In the drive housing of a mixer, a ribbed belt brings the motor's speed down to that of a pinion shaft. This is the driven pulley. Datum: the belt's middle plane.

- Motor: 2,800 rpm, with a 24 mm grooved pulley. Centre distance 156 mm. The shaft should turn at about 360 rpm.
- Belt: 8 ribs of 2.34 mm pitch.
- Shaft: 14.98 mm, with a key 5 × 5 × 25 mm that reaches 9.5 mm from the axis. A spacer's face lies 16 mm to one side; the shaft ends 15.5 mm to the other, where a screw and washer clamp the hub.
- The rim must stay within 16 mm of the datum on either side.
- Torque: 14.6 Nm.
- Low cost matters. 20,000 a year.

The speeds call for a rim of 200 mm. At this volume a die casting in aluminium A380 gives the shape almost finished; only the bore is reamed and the keyway broached.

The belt wraps this pulley by about 250 degrees, so it grips without grooves. The rim is plain and 26 mm wide for a belt of 18.7 mm. The die parts at the web, and the draft to both sides leaves the rim highest in the middle, a slight crown that helps to centre the belt.

The rim is 3.5 mm thick at the web and, with the draft, 2.6 mm at its edges. The web is 3 mm thick, with six 44 mm windows that save metal. The hub is 32 mm long, 0.5 mm more than reaches the shaft's end, so the screw clamps it. It is 27 mm in diameter at the web and 25.8 mm at its ends, where about 3 mm of wall remain over the keyway.

The part in FreeCAD (millimetres):

```python
"""Large pulley. Die cast; the belt's ribs run on a plain rim, which its draft crowns."""

import FreeCAD as App
import Part
from FreeCAD import Vector

PULLEY_D, PULLEY_W, PULLEY_WALL, PULLEY_WEB, PULLEY_HUB_D, PULLEY_HUB_L, PULLEY_BORE = 200, 26, 3.5, 3, 27, 32, 15
PULLEY_WINDOWS, PULLEY_WINDOW_D, PULLEY_WINDOW_R = 6, 44, 64
KEY_W = 5
KEY_ROOF = 9.8
bored = True

origin, axis = Vector(0, 0, 0), Vector(0, 0, 1)

r, web, rim, hub, lean = PULLEY_D / 2, PULLEY_WEB / 2, PULLEY_W / 2, PULLEY_HUB_L / 2, 0.3
section = [
    (0, 0),
    (r, 0),
    (r - lean, rim),
    (r - PULLEY_WALL + 2 * lean, rim),
    (r - PULLEY_WALL, web),
    (PULLEY_HUB_D / 2, web),
    (PULLEY_HUB_D / 2 - 2 * lean, hub),
    (0, hub),
]
profile = Part.makePolygon([Vector(x, 0, z) for x, z in section + section[:1]])
pulley = Part.Face(profile).revolve(origin, axis, 360)
corners = [e for e in pulley.Edges if abs(e.CenterOfMass.z - web) < 0.01]
pulley = pulley.makeFillet(PULLEY_WEB, corners)

window = Part.makeCone(
    PULLEY_WINDOW_D / 2, PULLEY_WINDOW_D / 2 + lean, 2 * web, Vector(PULLEY_WINDOW_R, 0, 0)
)
for i in range(PULLEY_WINDOWS):
    pulley = pulley.cut(window.rotated(origin, axis, i * 360 / PULLEY_WINDOWS))

pulley = pulley.fuse(pulley.mirror(origin, axis)).removeSplitter()

if bored:
    pulley = pulley.cut(Part.makeCylinder(PULLEY_BORE / 2, PULLEY_HUB_L, Vector(0, 0, -hub)))
    pulley = pulley.cut(Part.makeBox(KEY_ROOF, KEY_W, PULLEY_HUB_L, Vector(0, -KEY_W / 2, -hub)))

result = pulley
Part.show(result)
```
